- Closes a purge check valve, guides its poppet, limits its lift and backs its spring.
- Heights are from the valve body's foot. The body is PC, with a 23.7 bore from a shoulder at 10.8 to its top at 14.
- Poppet: disc 17 across, back at height 5 when shut; stem 2.8 across, up to height 11. It should lift by 1.5 to 2.
- Spring: 8.5 outside, 0.3 wire, 7 long when fitted, about 0.04 N.
- Nitrogen passes at 20 l/min through a 14 mm seat, and the cap mustn't throttle it.
- It stays in for life, through washing and drying at 60 °C, without glue.
- Two valves a pod, 100,000 caps a year.

Without glue, and for life, an ultrasonic weld is the neat joint. The cap is therefore PC like the body, injection moulded, with a ridge 0.4 high under its rim that melts.

A central tube does three jobs. Its 3.3 bore guides the 2.8 stem loosely enough not to jam. Its end, at height 7, stops the poppet after 2 of lift, or 1.6 once the weld has sunk. Its outside, 7.2 across, keeps the spring centred.

Eight holes of 3.5 give 77 mm². The gap round the lifted poppet is π x 14 x 1.6 = 70 mm², so the cap isn't the narrowest place. The holes start 5.4 from the axis, clear of the spring's end. The disc between them is 2 thick.

CAD program (FreeCAD, mm):

```python
"""Valve cap."""

import FreeCAD as App
import Part
from FreeCAD import Vector

VALVE_H = 14
SEAT_H = 3.5
POPPET_T = 1.5
LIFT = 2
CAP_T = 2
CAP_D = 23.5
CAP_H = 3.2


def bore(d, z0, z1):
    """A straight hole, or a pin."""
    return Part.makeCylinder(d / 2, abs(z1 - z0), Vector(0, 0, min(z0, z1)))


def turned(*points):
    """A solid of revolution through (r, z) points."""
    outline = [Vector(r, 0, z) for r, z in points]
    profile = Part.Face(Part.makePolygon(outline + outline[:1]))
    return profile.revolve(Vector(0, 0, 0), Vector(0, 0, 1), 360)


r, under, stop, ridge = CAP_D / 2, VALVE_H - CAP_T, SEAT_H + POPPET_T + LIFT, VALVE_H - CAP_H
cap = turned((1.75, VALVE_H), (r, VALVE_H), (r, ridge + 0.4), (r - 0.35, ridge), (r - 0.5, ridge), (r - 0.85, ridge + 0.4),
             (r - 1.6, ridge + 0.4), (r - 1.7, under), (3.6, under), (3.4, stop), (1.65, stop))
hole = bore(3.5, under, VALVE_H).translated(Vector(7.2, 0, 0))
cap = cap.cut([hole.rotated(Vector(0, 0, 0), Vector(0, 0, 1), i * 360 / 8) for i in range(8)])

result = cap
Part.show(result)
```
